- Job: cover the open rear of a cast housing on a robot's elbow, where cables pass a motor that sticks out through the opening. It must come off without removing the motor.
- Datum: the gearbox axis in the plane of the housing's rim; x to the side, y up.
- Rim: outer edge at x = ±117, y = −82 to 90; corner radii about 20 mm below and 38 mm above. The wall is 5 mm thick at the rim, and the housing has an 8 mm drain in its lower side.
- Support: four posts flush with the rim, with M5 threads at (92, −58), (88, 62), (−20, 70) and (−8, −62).
- Motor: 78 mm square body with 12 mm corners and a screw channel 11.5 mm wide along each, centred at (−68, −32). Its terminal box rises from the top of the body to y = 68 and starts 9 mm outside the rim plane.
- The motor's own 9 mm lead comes out through the lid at (46, 40), with a 21 mm plug already fitted.
- Dust and drips, no load. 300 a year.

The terminal box overhangs the lid, so the lid cannot be lifted straight off. It has to slide up from under the box, which means the cut-out for the motor must be open at the bottom.

A flat plate does this. It is laser-cut from 3 mm 5052 sheet and leaves 6 mm under the terminal box.

The notch is 80 mm wide for a 78 mm body, and its closed end is rounded at 13 mm to follow the motor's 12 mm corners. That leaves about 1 mm at the body's top and sides, but about 12 mm where the screw channels run through its corners. Under the body the open notch leaves a slot 80 mm wide and 6 to 7 mm high. So the lid keeps dust and drips down but is no seal, and water that gets in leaves by the housing's drain. Most of the remaining outline follows the rim.

Four 5.5 mm holes meet the posts. A 24 mm hole at (46, 40) lets the 21 mm plug through, and a split grommet then closes it round the lead.

The part in CadQuery (millimetres):

```python
"""Motor lid."""

import math
import cadquery as cq

CLEARANCE = {3: 3.4, 4: 4.5, 5: 5.5, 6: 6.6, 8: 9, 10: 11, 12: 13.5, 16: 17.5, 20: 22}


def polar(radius, angle):
    return radius * math.cos(math.radians(angle)), radius * math.sin(math.radians(angle))


J4_MOTOR_SQUARE = 80
J4_MOTOR_CORNER = 12  # radius on the body's edges
J4_MOTOR_SOCKET = 72  # where the plug goes in, out from the motor's axis
HOUSING_BOX = [(-119, -84, 22), (119, -84, 22), (119, 92, 40), (-119, 92, 40)]
J4_MOTOR_AT = polar(75, 205)
LID_SCREWS = [(92, -58), (88, 62), (-20, 70), (-8, -62)]
PLATE_THICK = 3
J4_LEAD_AT, LID_HOLE = (46, J4_MOTOR_AT[1] + J4_MOTOR_SOCKET), 24  # the J4 motor's plug passes this hole in the lid


def motor_lid():
    """The lid slides in from above, under the terminal box, and its notch takes the J4 motor"""
    gap = 2
    left, low, small = HOUSING_BOX[0][0] + gap, HOUSING_BOX[0][1] + gap, HOUSING_BOX[0][2] - gap
    right, top, large = HOUSING_BOX[2][0] - gap, HOUSING_BOX[2][1] - gap, HOUSING_BOX[2][2] - gap
    (x, y), half = J4_MOTOR_AT, J4_MOTOR_SQUARE / 2
    return [
        (left, low + 16, 3),
        (x - half, low + 16, 3),
        (x - half, y + half, J4_MOTOR_CORNER + 1),
        (x + half, y + half, J4_MOTOR_CORNER + 1),
        (x + half, low, 3),
        (right, low, small),
        (right, top, large),
        (left, top, large),
    ]


def flat_piece(points, thick):
    """A plate with straight sides and rounded corners, each corner given as (x, y, radius)."""
    piece = cq.Workplane("XY").polyline([(x, y) for x, y, _ in points]).close().extrude(thick)
    for x, y, radius in points:
        piece = piece.edges(cq.selectors.NearestToPointSelector((x, y, thick / 2))).fillet(radius)
    return piece


result = (
    flat_piece(motor_lid(), PLATE_THICK)
    .faces(">Z")
    .workplane(origin=(0, 0, 0))
    .pushPoints(LID_SCREWS)
    .hole(CLEARANCE[5])
    .faces(">Z")
    .workplane(origin=(0, 0, 0))
    .pushPoints([J4_LEAD_AT])
    .hole(LID_HOLE)
)
```
